This is the underside skin of an unmanned aircraft's right wing panel. Measured from the aircraft's centreline and nose, the panel runs from 323 mm out, where the wing spans 219 to 781 mm aft and is 64 mm deep between the skins, to 1,428 mm out, where it spans 807 to 1,054 mm aft and is 26 mm deep between them. The skin meets the upper skin along the leading edge, where both are bonded to a 0.8 mm strip inside, and along the trailing edge as far as 878 mm out. It lies on eight ribs up to 204 mm apart, with 6 mm rigid foam bonded to it between them. It ends on a 6 mm rear spar, bonded to both skins, 2 mm ahead of a hinge line that starts 878 mm out and 825 mm aft and sweeps back 18°. Covers need two openings square to that line: 86 mm long by 74 mm wide, centred 133 mm ahead of it and 96 mm along it, and 58 mm square, 84 mm ahead and 460 mm along. Expect 450 Pa, sun and rain; 30 a year.

The skin has to be a smooth, weatherproof face and, bonded to the upper skin, the ribs and the rear spar, which closes the box where the skins don't meet behind, it also keeps the panel from twisting. Foam behind it and ribs close by stop it buckling. That lets me make it very thin: 0.6 mm of ASA, about 0.64 kg/m². ASA stands up to sunlight, and the shallow curve forms easily from 0.7 mm sheet over one mould, a tool that 30 a year can carry. Laid-up glass would be stiffer for its mass but takes far more handwork.

After forming, a router trims the outline and cuts the openings. The corners suit its cutter: 8 mm radius in both bays and 2.5 mm where the hinge line's cut-out turns.

I split the wing on its chord plane, so the skin has no undercut at the leading edge and lifts straight off the mould. It stops 0.08 mm short of that plane, which leaves half the bond line to the upper skin. At each end it is 0.1 mm short of the neighbouring part.

The part in FreeCAD (millimetres):

```python
"""Right lower skin."""

import math
import FreeCAD as App
import Part
from FreeCAD import Vector

UPPER, LOWER = 1, -1
SECTIONS = [(0, -9, 909, 148, 16, 52), (18, -3, 908, 147, 16, 51), (36, 16, 906, 144, 15, 48), (52, 36, 903, 140, 14, 44), (69, 55, 898, 135, 13, 38),
            (94, 78, 888, 126, 11, 29), (119, 97, 876, 117, 9, 21), (168, 130, 851, 100, 5, 10), (217, 160, 825, 86, 2, 4), (266, 188, 800, 74, 1, 2),
            (323, 219, 781, 64, 0, 2), (382, 250, 777, 57, 0, 2), (454, 289, 782, 52, 0, 2), (527, 327, 793, 48, 0, 2), (600, 366, 808, 45, 0, 2),
            (700, 419, 833, 42, 0, 2), (790, 467, 858, 40, 0, 2), (878, 514, 885, 38, 0, 2), (1060, 611, 941, 34, 0, 2), (1240, 707, 996, 30, 0, 2),
            (1428, 807, 1054, 26, 0, 2)]
CAMBER, REFLEX = 0.28, 0.6  # self-stable camber line, which dips under the chord behind 60 % and trims the wing at cruising speed
CHORD_STEPS = 28
PANEL_X, TIP_X = 323, 1428  # the panel's root, the tip cap's root
TIP_END = 1097
SKIN = 0.6
SEAM = 0.1
PARTING = 0.08
ROUTED = 2.5  # inside corners of the skins
ELEVON_X, HINGE_STATION, HINGE_SWEEP = 878, 825, 18
WING_EDGE = -2
HINGE_SINK = 1.2
SERVO_BAY = (-133, 96, 86, 74)
TIP_BAY = (-84, 460, 58, 58)
CORNER = 8


def smooth_curve(xs, ys):
    """A natural cubic spline through the points, as a function of x."""
    bend, sweep = [0.0] * len(xs), [0.0] * len(xs)
    for i in range(1, len(xs) - 1):
        a, b = xs[i] - xs[i - 1], xs[i + 1] - xs[i]
        pivot = 2 * (a + b) + a * sweep[i - 1]
        sweep[i], bend[i] = -b / pivot, (6 * ((ys[i + 1] - ys[i]) / b - (ys[i] - ys[i - 1]) / a) - a * bend[i - 1]) / pivot
    for i in range(len(xs) - 2, 0, -1):
        bend[i] += sweep[i] * bend[i + 1]

    def at(x):
        i = min(max(sum(knot <= x for knot in xs) - 1, 0), len(xs) - 2)
        step = xs[i + 1] - xs[i]
        t = (x - xs[i]) / step
        return (1 - t) * ys[i] + t * ys[i + 1] + step ** 2 / 6 * (((1 - t) ** 3 - (1 - t)) * bend[i] + (t ** 3 - t) * bend[i + 1])
    return at


SPAN_X, *SPAN_COLUMNS = zip(*[(-x, *rest) for x, *rest in SECTIONS[:0:-1]], *SECTIONS)
lead, trail, depth, hump, tail = (smooth_curve(SPAN_X, column) for column in SPAN_COLUMNS)


def sin(degrees):
    return math.sin(math.radians(degrees))


def cos(degrees):
    return math.cos(math.radians(degrees))


def tan(degrees):
    return math.tan(math.radians(degrees))


def spread(first, last, steps):
    return [first + (last - first) * k / steps for k in range(steps + 1)]


def solve(rising, low, high):
    """Where a rising function passes nought."""
    for _ in range(26):
        middle = (low + high) / 2
        low, high = (low, middle) if rising(middle) > 0 else (middle, high)
    return low


def aerofoil(front, back, deep, crown, full, turn, face):
    """Station and height on a section: NACA four-digit thickness on a reflexed camber line. turn runs from 0 at the nose to 180 at the tail."""
    u = (1 - cos(turn)) / 2
    half = 5 * deep * (0.2969 * sin(turn / 2) - 0.126 * u - 0.3516 * u ** 2 + 0.2843 * u ** 3 - 0.1036 * u ** 4) + full * u ** 4 * cos(turn / 2)
    camber = CAMBER * (back - front) * (1 - crown / hump(0)) * u * (1 - u) * (REFLEX - u) + crown * sin(180 * u) ** 2
    return front + u * (back - front), camber + face * half


def skin_point(x, turn, face, out=0):
    """Station and height of a point that lies `out` beyond the inside of the skins."""
    def inside(x, turn):
        return aerofoil(lead(x) + SKIN, trail(x) - SKIN, depth(x), hump(x), tail(x), turn, face)
    (station, z), before, after, inboard, outboard = inside(x, turn), inside(x, turn - 0.01), inside(x, turn + 0.01), inside(x - 0.5, turn), inside(x + 0.5, turn)
    run = math.dist(before, after) * face
    aft, up = (before[1] - after[1]) / run, (after[0] - before[0]) / run
    reach = out * math.hypot(1, (outboard[0] - inboard[0]) * aft + (outboard[1] - inboard[1]) * up)
    return station + aft * reach, z + up * reach


def height(x, station, face, out=0):
    return skin_point(x, solve(lambda turn: skin_point(x, turn, face, out)[0] - station, 0, 180), face, out)[1]


def clamped_spline(points, ends):
    """A cubic spline through the points at parameters 0, 1, 2..., with the given derivatives at its ends."""
    last = len(points) - 1
    slopes = [ends[0]] + [Vector() for _ in range(last - 1)] + [ends[1]]
    for _ in range(40):
        for i in range(1, last):
            slopes[i] = ((points[i + 1] - points[i - 1]) * 3 - slopes[i - 1] - slopes[i + 1]) * 0.25
    ahead = [point + slope * (1 / 3) for point, slope in zip(points, slopes)]
    behind = [point - slope * (1 / 3) for point, slope in zip(points, slopes)]
    poles = [points[0], ahead[0]] + [ahead[i] * 2 - behind[i + 1] for i in range(1, last)] + [behind[last], points[last]]
    curve = Part.BSplineCurve()
    curve.buildFromPolesMultsKnots(poles, [4] + [1] * (last - 1) + [4], [float(k) for k in range(last + 1)], False, 3)
    return curve


def contour(x, face, out):
    """The section's curve at x, from nose to tail."""
    points = [Vector(x, -station, z) for station, z in (skin_point(x, turn, face, out) for turn in spread(0, 180, CHORD_STEPS))]
    return clamped_spline(points, [Vector(0, 0, points[1].z), Vector(0, 0, -points[-2].z)])


def band(outer, inner):
    """Two curves, joined at their ends."""
    return Part.Wire([outer.toShape(), Part.makeLine(outer.EndPoint, inner.EndPoint),
                      inner.toShape(), Part.makeLine(inner.StartPoint, outer.StartPoint)])


def span_steps(first, last):
    """Sections at even steps that run on past both ends."""
    step = 45
    return [k * step for k in range(math.floor(first / step) - 1, math.ceil(last / step) + 2)]


def layer(first, last, face, outer, inner):
    """A layer of the upper or lower face, between two distances from the inside of the skins."""
    return Part.makeLoft([band(contour(x, face, outer), contour(x, face, inner)) for x in span_steps(first, last)], True, False, False, 8)


def hinge_station(x, aft=0):
    return HINGE_STATION + (x - ELEVON_X) * tan(HINGE_SWEEP) + aft / cos(HINGE_SWEEP)


HINGE_ENDS = [Vector(x, -hinge_station(x), height(x, hinge_station(x), UPPER, SKIN) - HINGE_SINK) for x in (ELEVON_X, TIP_X)]
HINGE_AFT = Vector(-sin(HINGE_SWEEP), -cos(HINGE_SWEEP), 0)
HINGE_OUT = (HINGE_ENDS[1] - HINGE_ENDS[0]).normalize()


def plan(aft, out):
    """x and station of a point, given from the inboard end of the hinge line."""
    point = HINGE_ENDS[0] + HINGE_AFT * aft + HINGE_OUT * out
    return point.x, -point.y


def wing_bay(bay):
    """An opening in the lower skin, square to the hinge line."""
    aft, out, length, width = bay
    x, station = plan(aft, out)
    block = Part.makeBox(width, length, 2 * depth(0), Vector(-width / 2, -length / 2, -depth(0)))
    block = block.makeFillet(min(CORNER, width / 3), [e for e in block.Edges if e.BoundBox.ZLength > depth(0)])
    block.Placement = App.Placement(Vector(x, -station, 0), App.Rotation(Vector(0, 0, 1), -HINGE_SWEEP))
    return block


def elevon_cutout():
    far = TIP_X + 12
    corner = -hinge_station(ELEVON_X, WING_EDGE)
    points = [Vector(x, y, -depth(0)) for x, y in ((ELEVON_X, corner), (ELEVON_X, -TIP_END), (far, -TIP_END), (far, -hinge_station(far, WING_EDGE)))]
    block = Part.Face(Part.makePolygon(points + points[:1])).extrude(Vector(0, 0, 2 * depth(0)))
    return block.makeFillet(ROUTED, [e for e in block.Edges if e.CenterOfMass.distanceToPoint(Vector(ELEVON_X, corner, 0)) < 0.01])


def panel_skin(face):
    skin = layer(PANEL_X, TIP_X, face, SKIN, 0)
    middle = face * (PARTING + depth(0) / 2)
    skin = skin.common(Part.makeBox(TIP_X - PANEL_X - 2 * SEAM, 2 * TIP_END, depth(0),
                                    Vector(PANEL_X + SEAM, -1.5 * TIP_END, middle - depth(0) / 2)))
    for opening in (elevon_cutout(), wing_bay(SERVO_BAY), wing_bay(TIP_BAY)):
        skin = skin.cut(opening)
    return skin.removeSplitter()


result = panel_skin(LOWER)
Part.show(result)
```
